At its free end, a robot vacuum's main brush needs a part that joins the brush tube to its bearing. The tube is 18 mm outside and 15 mm inside, covered with rubber to 21 mm; measured outward from its end, a 623 ball bearing (3 mm bore, 4 mm wide) begins at 5 mm, and a 3 x 10 mm steel pin through it reaches from -1 to 9 mm. The brush turns at 1,250 rpm among dust and hair, a jam loads this end with about 6 N across the axis, and 30,000 brushes are built each year.

Nylon is tough enough to hold a pressed-in steel pin, and the shape moulds in a simple two-part tool that parts at the flange.

A hollow cup reaches 7 mm into the tube. It is 14.94 mm across at the flange, which leaves 0.06 mm for adhesive, and it tapers slightly inward to start easily. Its wall is about 1.7 mm. A flange of 19.6 mm and 1.8 mm thickness sets the depth and covers the tube's end.

A 5 mm nose runs from the flange to the bearing and touches only its inner ring, so the outer ring stays free. The pin's hole is 2.96 mm, a press fit, and holds 6 mm of it. A boss inside the cup backs the hole up. The load acts just 2 mm beyond the nose, so the pin hardly bends.

The model, in build123d:

```python
"""Brush idle plug. z runs outward along the axis from the brush's middle: the tube ends at z = 69, and the bearing begins at z = 74."""

from math import radians, tan
from build123d import *

ADD = Mode.ADD
CUT = Mode.SUBTRACT
DRAFT = 1
DEEP_DRAFT = 0.5
PRESS, GLUE = 0.04, 0.06  # interference; play for adhesive
BRUSH_HALF = 71.5
HOOD_X = 76
BRUSH_TUBE_D, BRUSH_TUBE_WALL = 18, 1.5


def pull(sketch, z0, z1, angle=DRAFT, mode=ADD, on=Plane.XY):
    """Extrudes a sketch from level z0 to z1; its sides lean in by the draft angle."""
    prisms = []
    for face in sketch.faces():
        prism = Solid.extrude(Pos(0, 0, z0) * face, (0, 0, z1 - z0))
        if angle:
            sides = [side for side in prism.faces() if abs(side.normal_at().Z) < 0.5]
            prism = prism.draft(sides, Plane((0, 0, z0), z_dir=(0, 0, z1 - z0)), angle)
        prisms.append(on.location * prism)
    add(prisms, mode=mode)


def lean(height, angle=DEEP_DRAFT):
    """How far a drafted wall leans over that height."""
    return height * tan(radians(angle))


def posts(spots, d, z0, z1, angle=DRAFT, mode=ADD, on=Plane.XY):
    """Round pads, d across at level z0."""
    with BuildSketch() as plan:
        with Locations(*spots):
            Circle(d / 2)
    pull(plan.sketch, z0, z1, angle, mode, on)


def holes(spots, d, z0, z1, angle=0, on=Plane.XY):
    posts(spots, d, z0, z1, angle, CUT, on)


def outline(points):
    """A face through points; a third number rounds that corner."""
    with BuildSketch() as plan:
        with BuildLine():
            Polyline(*[p[:2] for p in points], close=True)
        make_face()
        for x, y, r in (p for p in points if len(p) > 2):
            fillet(plan.vertices().sort_by_distance((x, y, 0))[0], r)
    return plan.sketch


def spun(profile, spots=((0, 0),), mode=ADD, half_angle=180, on=Plane.XY):
    """Revolves a profile of (radius, level) about each spot, half_angle to either side of -y."""
    body = Rot(0, 0, -90 - half_angle) * Solid.revolve(Plane.XZ * outline(profile).face(), 2 * half_angle, Axis.Z)
    add([on.location * Pos(*at) * body for at in spots], mode=mode)


O = [(0, 0)]


def plug(bore, flange, z):
    """A flanged cup that closes a tube's end at level z, from above."""
    spun([(bore / 2 - 1.8, z), (bore / 2 - 1.7, z - 7), (bore / 2 - 0.4, z - 7), ((bore - GLUE) / 2 - lean(6.5, 0.7), z - 6.5), ((bore - GLUE) / 2, z)])
    posts(O, flange, z, z + 1.8, 0)


z = BRUSH_HALF - 2.5
with BuildPart() as part:
    plug(BRUSH_TUBE_D - 2 * BRUSH_TUBE_WALL, BRUSH_TUBE_D + 1.6, z)
    posts(O, 6.4, z, z - 4.5)
    posts(O, 5, z + 1.8, HOOD_X - 2)
    holes(O, 3 - PRESS, HOOD_X, HOOD_X - 8.1)

result = part.part
```
